Please design the arm that joins a robot's hub-motor wheel to its steering shaft. Datum: the steering axis at axle height, mm.

The wheel is 200 in diameter and 70 wide, its edges rounded to 30, centred on the datum. Its M16 axle points outboard, with a shoulder at 40 and its end at 72, and two upright flats 13 apart. An 8 thick lead leaves the axle just outside the shoulder and climbs to a 12 thick socket on the outer side, clipped at height 82.

Above, the shaft ends in a flange, 60 across, at height 116, with a 24 spigot 4 long and four M6 threads on a 42 circle. A fixed 10 mm pin stands 37.5 inboard of the axis and reaches down to height 106. The arm must meet it at ±95 degrees and clear it between.

A kerb strike puts 2.7 kN fore and aft on the axle; the motor reacts with 30 N m. Outdoors, 160 a year.

One plate with one bend reaches from the flange, over the tyre and down its outer side. It is laser-cut, bent to an inside radius of 15 mm, then drilled and countersunk so that the holes keep their place.

The kerb load acts 111 mm below the middle of the top plate and twists it with 300 N m. At 80 x 10 mm that is about 122 MPa of shear. S235 would yield at 136, which is too close, so the plate is S355MC. This grade is made for cold bending; plain S355 of this thickness wants an inside radius of about 20 mm. Toward the axle the width falls to 50 mm.

The tyre clears the plate by 5 mm at the side and 6 mm on top, so the flange screws are countersunk from below. The axle hole has flats 13.3 mm apart that take the motor's reaction. A 9 mm slot above it shelters the lead.

The top plate's back is round, at 31 mm radius, and passes the stop pin with 1.5 mm to spare. A shoulder on each side meets the pin at 95 degrees.

CAD program (FreeCAD, mm):

```python
"""Leg. The origin lies on the ground under the steering axis, 100 below the brief's datum; x points outboard, z up."""

import math
import FreeCAD as App
import Part
from FreeCAD import Vector

TYRE_D = 200
AXLE_Z = TYRE_D / 2
AXLE_D = 16
AXLE_FLATS = 13
LEAD_NOTCH_W, LEAD_NOTCH_TOP = 9, 152  # the lead leaves the axle sideways, sheltered in the leg
COUPLING_Z = 170
COUPLING_L = 24
CLIP_AT, CLIP_TAB = COUPLING_Z + COUPLING_L / 2, 14  # P-clip round the socket: its height, and from its middle to its screw
LEG_T, LEG_R, LEG_X, LEG_TOP = 10, 15, 50, 216  # plate, inside radius, outer face, top face
LEG_W, LEG_END_W, LEG_BACK = 80, 50, 31
STEER_STOP = 95
STOP_PIN_D = 10
STOP_PIN_AT = 37.5
KINGPIN_PCD = 42
KINGPIN_PILOT_D = 24
CLEAR = {3: 3.4, 4: 4.5, 5: 5.5, 6: 6.6}  # ISO 273 medium
SINK = {5: 11.2, 6: 13.44}  # ISO 10642
X, Z = Vector(1, 0, 0), Vector(0, 0, 1)


def sin(degrees):
    return math.sin(math.radians(degrees))


def cos(degrees):
    return math.cos(math.radians(degrees))


def circle_of(pcd, count, start=0, at=(0, 0)):
    return [(at[0] + pcd / 2 * cos(start + 360 * k / count), at[1] + pcd / 2 * sin(start + 360 * k / count)) for k in range(count)]


def bore(d, depth, at, way):
    return Part.makeCylinder(d / 2, depth, at, way)


def countersunk(d, depth, at, way):
    sink = Part.makeCone(SINK[d] / 2, 0, SINK[d] / 2, at, way)
    return bore(CLEAR[d], depth, at, way).fuse(sink)


def profile(start, *steps):
    """A face outlined from start: each step is a line to [end] or an arc through [middle, end]."""
    edges = []
    for *middle, end in steps:
        curve = Part.Arc(start, middle[0], end) if middle else Part.LineSegment(start, end)
        edges.append(curve.toShape())
        start = end
    return Part.Face(Part.Wire(edges))


LEG_HOLES = circle_of(KINGPIN_PCD, 4, 45)
LEG_SHOULDER = STOP_PIN_D / 2 - STOP_PIN_AT * cos(STEER_STOP)  # where the stop pin meets the leg
CLIP_SEAT = Vector(LEG_X, CLIP_TAB, CLIP_AT)

knee, half = LEG_TOP - LEG_T - LEG_R, LEG_W / 2

# the section of the bent sheet
inner, outer = LEG_R, LEG_R + LEG_T
bend_x = LEG_X - outer
foot = AXLE_Z - LEG_END_W
section = profile(
    Vector(LEG_X, -half, foot),
    [Vector(LEG_X, -half, knee)],
    [Vector(bend_x + outer * cos(45), -half, knee + outer * sin(45)), Vector(bend_x, -half, LEG_TOP)],
    [Vector(-LEG_W, -half, LEG_TOP)],
    [Vector(-LEG_W, -half, LEG_TOP - LEG_T)],
    [Vector(bend_x, -half, LEG_TOP - LEG_T)],
    [Vector(bend_x + inner * cos(45), -half, knee + inner * sin(45)), Vector(LEG_X - LEG_T, -half, knee)],
    [Vector(LEG_X - LEG_T, -half, foot)],
    [Vector(LEG_X, -half, foot)],
)
leg = section.extrude(Vector(0, LEG_W, 0))

# round at the back, up to a shoulder on each side
r = 2
fillet_x = LEG_SHOULDER - r
angle = math.degrees(math.acos(fillet_x / (LEG_BACK + r)))
fillet_y = (LEG_BACK + r) * sin(angle)
touch_x, touch_y = LEG_BACK * cos(angle), LEG_BACK * sin(angle)
mid_x = fillet_x + r * cos((180 - angle) / 2)
mid_y = fillet_y - r * sin((180 - angle) / 2)
top = profile(
    Vector(LEG_SHOULDER + LEG_X, -LEG_W, 0),
    [Vector(LEG_SHOULDER + LEG_X, LEG_W, 0)],
    [Vector(LEG_SHOULDER, LEG_W, 0)],
    [Vector(LEG_SHOULDER, fillet_y, 0)],
    [Vector(mid_x, mid_y, 0), Vector(touch_x, touch_y, 0)],
    [Vector(-LEG_BACK, 0, 0), Vector(touch_x, -touch_y, 0)],
    [Vector(mid_x, -mid_y, 0), Vector(LEG_SHOULDER, -fillet_y, 0)],
    [Vector(LEG_SHOULDER, -LEG_W, 0)],
    [Vector(LEG_SHOULDER + LEG_X, -LEG_W, 0)],
)
leg = leg.common(top.extrude(Vector(0, 0, LEG_TOP)))

# tapered down to a round end about the axle
back = -LEG_BACK - 1
front = profile(
    Vector(back, LEG_END_W / 2, AXLE_Z),
    [Vector(back, half, knee - 14)],
    [Vector(back, half, LEG_TOP)],
    [Vector(back, -half, LEG_TOP)],
    [Vector(back, -half, knee - 14)],
    [Vector(back, -LEG_END_W / 2, AXLE_Z)],
    [Vector(back, 0, AXLE_Z - LEG_END_W / 2), Vector(back, LEG_END_W / 2, AXLE_Z)],
)
leg = leg.common(front.extrude(Vector(LEG_BACK + LEG_X + 1, 0, 0)))

# the axle's flats take the drive torque
flats = AXLE_FLATS + 0.3
axle = bore(AXLE_D + 0.3, LEG_T, Vector(LEG_X, 0, AXLE_Z), -X).common(
    Part.makeBox(LEG_T, flats, 2 * AXLE_D, Vector(LEG_X - LEG_T, -flats / 2, AXLE_Z - AXLE_D))
)
notch_r = LEAD_NOTCH_W / 2
notch = profile(
    Vector(LEG_X, -notch_r, AXLE_Z),
    [Vector(LEG_X, notch_r, AXLE_Z)],
    [Vector(LEG_X, notch_r, LEAD_NOTCH_TOP - notch_r)],
    [Vector(LEG_X, 0, LEAD_NOTCH_TOP), Vector(LEG_X, -notch_r, LEAD_NOTCH_TOP - notch_r)],
    [Vector(LEG_X, -notch_r, AXLE_Z)],
).extrude(Vector(-LEG_T, 0, 0))
leg = leg.cut(axle).cut(notch)

leg = leg.cut(bore(KINGPIN_PILOT_D, LEG_T, Vector(0, 0, LEG_TOP), -Z))
for x, y in LEG_HOLES:
    leg = leg.cut(countersunk(6, LEG_T, Vector(x, y, LEG_TOP - LEG_T), Z))
leg = leg.cut(bore(4, LEG_T, CLIP_SEAT, -X))

result = leg.removeSplitter()
Part.show(result)
```
